- Half of a hollow yoke that closes a U-shaped current transformer; two halves meet at mid-depth. Origin: middle of the joint with the body, y away from it, z from mid-depth.
- The body is 146 mm wide and 37 deep. Its lugs enter the yoke at x = ±49 to ±70, z = 9.6 to 15.2, and reach y = 22. Pins of 5 mm cross at x = ±64.5, y = 17.5.
- Inside slides a small U-core, 127 wide, 14.5 × 20 in section (up to 0.6 more), back at y = 19 at rest. Closing pushes it 2.5 back; it must not bottom.
- Two springs behind it at x = ±28, 9 in diameter, 10.4 long at rest.
- An M5 clamp screw with a DIN 934 nut runs along y over the broad face and thrusts outward with 500 N.
- Indoors, beside a 70 °C bar; UL 94 V-0. Yearly need: 40,000.

The depth adds up from the core: its back at 19 mm and a 10.4 mm spring put the spring seat at 29.4, and the yoke ends at 33. Injection-moulded PC-ABS V0 suits the ribs and pockets, and a lip on one side with a rebate on the other lets one tool make both halves. The broad wall, which bears on the pins, is 3 mm thick.

Open pockets at each side take the core ends and the lugs together. The core slides on ribs between stops that give it 3.3 mm of travel, so 0.8 mm remains when the yoke is closed. A core that comes 0.6 mm thicker takes that from the travel and leaves only about 0.2 mm: it still doesn't bottom, but there is no more to give away. It rests only on the outer ribs, at x = ±42. The inner pair, at ±5.2, stiffens the wall under the clamp boss and stands 0.5 mm further from the core, because the screw's thrust bows the case there and would otherwise lift the core.

Ramps on stops and spring seats lead the second half over the loaded parts.

CAD program (CadQuery, mm):

```python
"""Yoke shell."""

from math import radians, tan
import cadquery as cq

WIDTH, DEPTH = 146, 37
YOKE_L = 33
WINDOW_W = 81  # CT window 80
CORNER_R, WINDOW_R, EDGE_R, END_R = 5, 0.6, 1.5, 0.8
WALL, YOKE_FACE = 2.4, 3
DRAFT, FINE_DRAFT, SHUT_DRAFT = 1, 0.5, 3
PLAY, FIT = 0.1, 0.3  # PLAY between mouldings; FIT round what slides or is only laid in
BORDER, GROOVE_W, GROOVE_D = 2.3, 2, 0.4
FIELD_IN = 6.5
POLE_W, POLE_L = 10, 6  # for the polarity mark
LIP_W, LIP_H = 1.1, 1.5  # step for ultrasonic welding
DIRECTOR_W, DIRECTOR_H = 0.7, 0.3  # energy director of 90 degrees, drawn as moulded: so much of it melts on the rebate's floor
RIB = 1.4
GUIDE_X = 42
BEAM_X, BEAM_T = 5.2, 2  # ribs under the side walls of an end boss
BEAM_CLEAR = 0.5  # in the yoke they stand back from the core, so that they can't lift it when clamp screws bow the case
RAMP_W, RAMP_H = 0.5, 1  # lead-in for the small core and its springs
FACE = DEPTH / 2
SLOPE = tan(radians(DRAFT))
BOSS_H, BOSS_SET = 10, 3.7
BOSS_W = 14
END_BOSS_W, END_BOSS_T, END_BOSS_TOP, ROOT_BLEND = 12.6, 10.5, 8.5, 0.6
SLOT_W, SLOT_T, SLOT_Y = 8.6, 4.6, 1.9
SLOT_FLOOR = 0.4  # lifts the nut, so that the clamp screw's head and the insulating cap on its tip, both 9.5 in diameter, clear the case
PASSAGE_W, PASSAGE_H = 5.4, 7.6
BUILD = 14.5
STRIP = 20
SWELL = 0.6  # a wound core comes up to so much larger in build and width
CORE_RECESS, CORE_PROUD = 6, 8.5
YOKE_CORE_BACK = 19
CORE_TRAVEL = CORE_PROUD - CORE_RECESS + 0.8  # the faces meet before the small core reaches its stop
PIN_X, PIN_Y, PIN_HOLE = 64.5, 17.5, 5.3
POCKET_IN = 48.5
SPRING_X = 28
SPRING_D = 9
SPRING_L = 10.4
SPRING_SEAT = YOKE_CORE_BACK + SPRING_L


def drafted(x0, x1, y0, y1, z0, z1, draft=DRAFT):
    """A block with the given rectangle at height z0, narrowing toward z1."""
    return (
        cq.Workplane("XY", origin=((x0 + x1) / 2, (y0 + y1) / 2, z0))
        .rect(abs(x1 - x0), abs(y1 - y0))
        .extrude(z1 - z0, taper=draft)
    )


def prism(plane, origin, points, width):
    """An outline on the plane, extruded evenly to both sides."""
    return cq.Workplane(plane, origin=origin).polyline(points).close().extrude(width / 2, both=True)


def outline(x, start, top, r, z=0):
    """A rectangle from -x to x and from start to top, with its two top corners rounded."""
    return (
        cq.Workplane("XY", origin=(0, 0, z))
        .moveTo(-x, start)
        .lineTo(x, start)
        .lineTo(x, top - r)
        .tangentArcPoint((-r, r))
        .lineTo(r - x, top)
        .tangentArcPoint((-r, -r))
        .close()
    )


def window(grow, z):
    """The end of the busbar window, grown all round."""
    return outline(WINDOW_W / 2 + grow, -1, grow, WINDOW_R + grow, z)


def plan(inset, start, z=0):
    """The shell's outline, inset and cut off at y = start."""
    return outline(WIDTH / 2 - inset, start, YOKE_L - inset, CORNER_R - inset, z)


def arch(width, z0, z1, y0, y1):
    """A round-topped opening along y, with drafted flanks."""
    r = width / 2
    foot = r + (z1 - r - z0) * SLOPE
    return (
        cq.Workplane("XZ", origin=(0, y0, 0))
        .moveTo(-r, z1 - r)
        .lineTo(-foot, z0)
        .lineTo(foot, z0)
        .lineTo(r, z1 - r)
        .threePointArc((0, z1), (-r, z1 - r))
        .close()
        .extrude(y0 - y1)
    )


def passages(back):
    """The screw's way through both walls of a boss, moulded by tapered blades from inside the shell."""
    root = -YOKE_FACE - 0.5
    lean = (PASSAGE_H - root) * tan(radians(SHUT_DRAFT))
    way = arch(PASSAGE_W, root, PASSAGE_H, -1, back + 1)
    return [
        way.intersect(
            prism("YZ", (0, 0, 0), [(y0 - lean, root), (y1 + lean, root), (y1, PASSAGE_H), (y0, PASSAGE_H)], BOSS_W)
        )
        for y0, y1 in ((0, SLOT_Y + 0.2), (SLOT_Y + SLOT_T - 0.2, back))
    ]


def boss(width, foot, top):
    """A nut holder whose front, y = 0, looks at the window, and whose back slopes from foot to top."""
    holder = drafted(-width / 2, width / 2, 0, foot, -GROOVE_D, BOSS_H)
    x = width / 2 + ROOT_BLEND  # a blend at the root of each side wall
    blend = [(-x - GROOVE_D, -GROOVE_D), (x + GROOVE_D, -GROOVE_D), (0, x)]
    slope = [(foot - 0.1, 0), (foot + 1, 0), (foot + 1, BOSS_H), (top, BOSS_H)]
    return (
        holder.union(prism("XZ", (0, foot / 2, 0), blend, foot - 2 * ROOT_BLEND))
        .cut(prism("YZ", (0, 0, 0), slope, width))
        .cut(drafted(-SLOT_W / 2, SLOT_W / 2, SLOT_Y, SLOT_Y + SLOT_T, BOSS_H, SLOT_FLOOR))
    )


def room():
    """The inside of the shell."""
    inside = plan(WALL, WALL).extrude(FACE - YOKE_FACE, taper=DRAFT)
    return inside.faces(">Z").edges("not <Y").fillet(WALL / 4)


def step(play, x0, x1, height):
    """The band of the welding step from x0 to x1, which leaves out the openings for the core."""
    inset = WALL - LIP_W - play
    band = plan(inset, inset).extrude(height).cut(plan(WALL + play, WALL + play).extrude(height))
    for s in (-1, 1):
        band = band.cut(drafted(s * (POCKET_IN - 2 + play), s * WIDTH, -1, 2 * WALL - play, 0, height, draft=0))
    return band.intersect(drafted(x0, x1, 0, YOKE_L + 1, 0, height, draft=0))


def lip():
    """The step's lip, on the right half, with the energy director along its tip."""
    director = step((DIRECTOR_W - LIP_W) / 2, PLAY + FIT, WIDTH, -(LIP_H + PLAY + DIRECTOR_H))
    director = director.faces("<Z").edges().chamfer(DIRECTOR_H)
    return director.union(step(0, PLAY, WIDTH, -LIP_H))


def rebate():
    """The step's rebate, on the left half, so that two like shells nest."""
    return step(PLAY, -WIDTH, 0, LIP_H + PLAY)


def case():
    """The outside of the shell, with its boss, hollowed out."""
    shell = plan(0, -10).extrude(FACE, taper=DRAFT)
    shell = shell.faces(">Z").edges("not <Y").fillet(EDGE_R)
    front = [(-SLOPE, -1), (YOKE_L + 1, -1), (YOKE_L + 1, FACE + 1), ((FACE + 1) * SLOPE, FACE + 1)]
    shell = shell.intersect(prism("YZ", (0, 0, 0), front, 2 * WIDTH))
    shell = shell.faces("<Y").edges("not <Z").fillet(END_R)
    # Shallow grooves along the outside and round the window
    border = plan(BORDER, -1, FACE).extrude(-GROOVE_D).cut(plan(BORDER + GROOVE_W, -1, FACE).extrude(-GROOVE_D))
    inner = window(BORDER + GROOVE_W, FACE).extrude(-GROOVE_D).cut(window(BORDER, FACE).extrude(-GROOVE_D))
    shell = shell.cut(border).cut(inner)
    y = YOKE_L - FIELD_IN
    shell = shell.cut(drafted(-POLE_W / 2, POLE_W / 2, y - POLE_L / 2, y + POLE_L / 2, FACE, FACE - GROOVE_D))
    shell = shell.union(boss(END_BOSS_W, END_BOSS_T, END_BOSS_TOP).translate((0, BOSS_SET, FACE)))
    return shell.cut(room())


ceiling, back = FACE - YOKE_FACE, YOKE_L - WALL / 2
rest, pushed = YOKE_CORE_BACK - BUILD - PLAY / 2, YOKE_CORE_BACK + CORE_TRAVEL

shell = case()
# The pockets for core ends and lugs
for s in (-1, 1):
    shell = shell.cut(drafted(s * POCKET_IN, s * (WIDTH / 2 - WALL), -WALL, 2 * WALL, 0, ceiling))
for passage in passages(END_BOSS_T - FIT):
    shell = shell.cut(passage.translate((0, BOSS_SET, FACE)))
shell = shell.cut(
    cq.Workplane("XY").pushPoints([(-PIN_X, PIN_Y), (PIN_X, PIN_Y)]).circle(PIN_HOLE / 2).extrude(FACE + 1)
)

for s in (-1, 1):
    # The core slides on these ribs, between two stops that reach the seam; it rests on the outer pair, and the inner pair carries the boss
    for x, thick, front in ((s * GUIDE_X, RIB, rest), (s * BEAM_X, BEAM_T, rest - BEAM_CLEAR)):
        ramp = [(front - RAMP_W, 0), (front + RAMP_W, 0), (front + RAMP_W, 2 * RAMP_H)]
        shell = (
            shell.union(drafted(x - thick / 2, x + thick / 2, WALL / 2, back, ceiling, 0, FINE_DRAFT))
            .cut(drafted(x - thick, x + thick, front, pushed + PLAY / 2, 0, (STRIP + SWELL) / 2 + PLAY, FINE_DRAFT))
            .cut(prism("YZ", (x, 0, 0), ramp, 2 * thick))
        )
    # A pocket for each spring: three ribs, and a seat with a lead-in for the second shell
    x, beside = s * SPRING_X, SPRING_D / 2 + RIB / 2 + FIT
    for dx, z in ((-beside, 0), (0, SPRING_D / 2 + PLAY), (beside, 0)):
        shell = shell.union(
            drafted(x + dx - RIB / 2, x + dx + RIB / 2, pushed + FIT, back, ceiling, z, FINE_DRAFT)
        )
    seat = [
        (SPRING_SEAT + RAMP_W, 0),
        (SPRING_SEAT, RAMP_H),
        (SPRING_SEAT - ceiling * tan(radians(FINE_DRAFT)), ceiling),
        (back, ceiling),
        (back, 0),
    ]
    shell = shell.union(prism("YZ", (x, 0, 0), seat, 2 * beside))

result = shell.cut(rebate()).union(lip())
```
